- This part holds the gearbox that turns a palletiser's mast. Datum: the slew axis, and the tops of two posts as level 0.
- Posts: 45 mm across, at (-5, 254) and (-190, 168) mm, each tapped M16.
- Gearbox on top: axis at (-108.2, 232.0), 256 mm from the slew axis. It has an 80 mm pilot and four M8 threads on a 115 mm circle, at 70, 160, 250 and 340°. Its motor and motor flange, 130 mm square, hang down to level 2, from x = -195 mm outward and from y = 242 to 372 mm. The plate must end short of them.
- The pinion below meshes with the mast's ring. Its distance must be adjustable by a few tenths.
- Bolt heads turning with the mast sweep out to a radius of 201.4 mm, up to level 8.
- The deck lies at level -2.
- Load: 241 N m on the pinion, and 6 kN at its teeth, 44 mm below level 0.
- Dusty hall. 60 a year.

The gearbox must sit square and be able to shift slightly. I use a 15 mm S235 plate, laser-cut, with the pilot bored to 80 H7 on the mill.

The posts are 204 mm apart, so the 241 N m adds only 1.2 kN to each one's share of the tooth force. That force acts 44 mm lower, which lifts or presses each end of the plate by another 1.3 kN. The plate is bolted down with two M16 through 17.5 mm holes. Their 0.75 mm of play each way sets the backlash, without slots or shims.

The deck is 2 mm below, so screw heads can't hang out. The four M8 heads are sunk 9 mm from underneath, which leaves 6 mm of plate under each. Between a counterbore and the pilot 10 mm of metal remains.

Toward the mast the edge is cut to a 205 mm radius. It clears the turning bolt heads by 3.6 mm, which keeps the plate as wide as possible beside the gearbox.

The model, in build123d:

```python
"""Slew drive plate."""

import math
from build123d import *

CLEAR = {3: 3.4, 4: 4.5, 5: 5.5, 6: 6.6, 8: 9, 10: 11, 12: 13.5, 16: 17.5, 20: 22}  # ISO 273
SPOT = {4: 8, 6: 11, 8: 15, 10: 18, 16: 26}  # counterbores for ISO 4762
LEAD_IN = 0.5
SLEW_MODULE = 4
RING_TEETH = 108
SLEW_TEETH = 20
SLEW_ANGLE = 115  # where the drive stands, from +x
SLEW_CENTRES = SLEW_MODULE * (RING_TEETH + SLEW_TEETH) / 2
SLEW_X, SLEW_Y = SLEW_CENTRES * math.cos(math.radians(SLEW_ANGLE)), SLEW_CENTRES * math.sin(math.radians(SLEW_ANGLE))
POSTS = [(-5, 254), (-190, 168)]
DRIVE_PLATE_T = 15
DRIVE_PLATE_CLEAR = 205
DRIVE_PLATE = [(22, 215), (22, 305), (-190, 305), (-190, 215), (-216, 190), (-216, 140), (-150, 140), (-40, 180)]
WORM_PILOT = 80
WORM_PCD = 115
X, Y, Z = Vector(1, 0, 0), Vector(0, 1, 0), Vector(0, 0, 1)


def at(point, z_dir=Z, x_dir=None):
    """A place: its origin, and the ways of its z and x axes."""
    return Plane(point, x_dir=x_dir or (Y if abs(z_dir.X) > 0.9 else X), z_dir=z_dir).location


def polar(radius, angle):
    return radius * math.cos(math.radians(angle)), radius * math.sin(math.radians(angle))


def circle_of(pcd, count, start=0, centre=(0, 0)):
    return [tuple(c + v for c, v in zip(centre, polar(pcd / 2, start + 360 * k / count))) for k in range(count)]


def on(points, z, way=Z):
    """Places at plan points on the level z, facing up or down."""
    return [at((x, y, z), way) for x, y in points]


def outline(points, radius=0, plane=Plane.XY):
    area = sum(a[0] * b[1] - b[0] * a[1] for a, b in zip(points, [*points[1:], points[0]]))
    with BuildSketch(plane) as sketch:
        Polygon(*(points if area > 0 else points[::-1]), align=None)
        if radius:
            fillet(sketch.vertices(), radius)
    return sketch.sketch


def drilled(places, diameter, depth=None):
    with Locations(*places):
        Hole(diameter / 2, depth)


def counterbored(places, thread, depth=None):
    with Locations(*places):
        CounterBoreHole(CLEAR[thread] / 2, SPOT[thread] / 2, depth or thread + 1)


def pilot_bore(places, diameter):
    """An H7 bore with its lead-in."""
    with Locations(*places):
        CounterSinkHole(diameter / 2, diameter / 2 + LEAD_IN, counter_sink_angle=90)


WORM_SCREWS = circle_of(WORM_PCD, 4, SLEW_ANGLE + 45)

with BuildPart() as plate:
    extrude(outline(DRIVE_PLATE, 10), DRIVE_PLATE_T)
    Hole(DRIVE_PLATE_CLEAR)  # clears the bolts of the mast's foot
    pilot_bore([(SLEW_X, SLEW_Y, DRIVE_PLATE_T)], WORM_PILOT)
    drilled(POSTS, CLEAR[16])
    counterbored(on([(SLEW_X + x, SLEW_Y + y) for x, y in WORM_SCREWS], 0, -Z), 8)

result = plate.part
```
